- Backbone of one track frame on a planting robot; it lies inside the loop of the belt.
- Datum: the sprocket's axis, x rearward.
- Hull feet bear on its top at x = 300 and 1,090, each over 152 mm of length.
- Below it hang two roller rockers, pivoting at x = 345 and 1,155, and a fixed roller at x = 750. The rockers' shoulders strike its underside up to 75 mm from each pivot.
- The tensioning slide enters from the rear. It measures 113 × 53 mm over its wear pads and wants 0.5 mm of play a side. The pads, 25 mm across, run along the middle of the narrow sides, and 30 mm to either side of the middle of the wide ones. Its end plate moves 60 mm forward, stops against the beam with 8.9 kN, and must not touch the rear rocker.
- The sprocket's teeth reach x = 123.
- Worst load: 5.6 kN up at the fixed roller.
- A 3 mm cap, welded on, closes its front end.
- Sand and water get in.
- 80 a year.

The slide needs a straight rectangular bore of 114 × 54 mm, which is the inside of 120 × 60 × 3 box section. So beam and guide are one piece of S235 tube, sawn to length.

The weld bead inside the tube can stand higher than the play. Buy tube with its seam in the middle of a wide side, where no pad runs.

The bore is nominal, too. Rolled tube may be 0.6 mm under size on its 60 mm side and 1 mm on its 120 mm side, with each wall 0.3 mm over. That leaves 112.4 × 52.8 mm, and the slide would not go in. As far the other way, it is 115.6 × 55.2 mm, and the slide would have over 1 mm of play a side. So measure the bore of each batch, and make the slide's pads thinner or thicker to leave 0.5 mm a side.

With 5.6 kN at the fixed roller, between feet 790 mm apart, the moment is 5.6 × 450 × 340 / 790 = 1,085 N m. The section modulus of 22 cm³ gives about 50 MPa. The slide's 8.9 kN against the end adds less than 10.

The tube is 1,042 mm long, from x = 190 to 1,232. In front it reaches past the first foot and stays clear of the sprocket. At the rear it runs on beyond the rocker's shoulder, so the shoulder always finds metal and the slide's end plate stops behind it.

A 12 mm hole in the underside, 25 mm from the front end, drains water and fine sand.

CAD program (build123d, mm):

```python
"""Track beam. It lies along z from its front end at z = 0, with its underside toward -y.

BEAM_X counts from a point 200 mm ahead of the sprocket's axis.
"""

from math import radians, sin, tan
from build123d import *

BEAM = (120, 60, 3, 6)
BEAM_X = (390, 1432)
BEAM_DRAIN = 12
GLIDE_OFFSET = 30


def outline(corners, chamfers=False):
    """A face through corners (u, v), or (u, v, size) where the corner is rounded or chamfered."""
    points, runs = [Vector(c[0], c[1]) for c in corners], []
    for k, (corner, p) in enumerate(zip(corners, points)):
        back, on = (points[k - 1] - p).normalized(), (points[(k + 1) % len(points)] - p).normalized()
        size, half = corner[2] if len(corner) > 2 else 0, radians(back.get_angle(on)) / 2
        reach = size if chamfers else size / tan(half)
        crown = p + (back + on).normalized() * (size / sin(half) - size) if size and not chamfers else None
        runs.append((p + back * reach, crown, p + on * reach))
    edges = []
    for (a, crown, b), (following, _, _) in zip(runs, runs[1:] + runs[:1]):
        if (b - a).length > 1e-6:
            edges.append(Edge.make_line(a, b) if crown is None else Edge.make_three_point_arc(a, crown, b))
        if (following - b).length > 1e-6:
            edges.append(Edge.make_line(b, following))
    return Face(Wire(edges))


def hollow(section):
    w, h, wall, r = section
    corners = lambda a, b, radius: [(u * a / 2, v * b / 2, radius) for u, v in ((-1, -1), (1, -1), (1, 1), (-1, 1))]
    return Face(outline(corners(w, h, r)).outer_wire(), [outline(corners(w - 2 * wall, h - 2 * wall, r - wall)).outer_wire()])


def facing(x, y, z, way):
    return Location(Plane((x, y, z), z_dir=way))


section = BEAM
length = BEAM_X[1] - BEAM_X[0]
holes = [(facing(GLIDE_OFFSET, -BEAM[1] / 2, 25, (0, -1, 0)), BEAM_DRAIN, BEAM[2] + 2)]
ends = ((0, 0), (0, 0))

with BuildPart() as tube:
    extrude(Pos(0, 0, -100) * hollow(section), length + 200, dir=(0, 0, 1))
    for z, (mitre, bevel), keep in zip((0, length), ends, (Keep.TOP, Keep.BOTTOM)):
        split(bisect_by=Plane((0, 0, z), z_dir=(-tan(radians(mitre)), -tan(radians(bevel)), 1)), keep=keep)
    for place, d, depth in holes:
        with Locations(place):
            Hole(d / 2, depth)

result = tube.part
```
